On the circuit board of an indoor quadcopter, an air pressure sensor is covered by a soft foam block of 5.4 x 4.8 mm with 0.5 mm corners, and something has to hold that block over the sensor without touching its port. An area of 3.2 x 2.6 mm with 0.5 mm corners, centred under the block, must stay clear for the sensor, and the block's underside has to lie 1 mm above the board. The only loads are the block's own weight, vibration and the odd fall from 1 m; 100,000 are needed a year.

The gasket has to fasten and space at once, so it is foam with adhesive on both faces: one sticks to the board, the other to the block. It is 1 mm thick, which lifts the block off the sensor's port. The outline repeats the block's 5.4 x 4.8 mm, and the 3.2 x 2.6 mm window leaves a border 1.1 mm wide all round for the adhesive. A closed frame also keeps draughts from blowing in under the block. The shape is flat and the same through its thickness, so one stroke of an engraved die cuts outline and window together. The 0.5 mm corners suit its milled edges and are less likely to peel than sharp ones.

The part in FreeCAD (millimetres):

```python
"""Barometer gasket."""

import FreeCAD as App
import Part
from FreeCAD import Vector

FOAM_SIZE = (5.4, 4.8, 2)
FOAM_CORNER = 0.5
GASKET_T, GASKET_WINDOW = 1, (3.2, 2.6)  # it lifts the foam off the sensor's port


def rounded_block(length, width, height, radius):
    block = Part.makeBox(length, width, height, Vector(-length / 2, -width / 2, 0))
    corners = [e for e in block.Edges if e.BoundBox.ZLength > height / 2]
    return block.makeFillet(radius, corners)


foam = rounded_block(*FOAM_SIZE[:2], GASKET_T, FOAM_CORNER)
window = rounded_block(*GASKET_WINDOW, GASKET_T, FOAM_CORNER)
gasket = foam.cut(window)

result = gasket
Part.show(result)
```
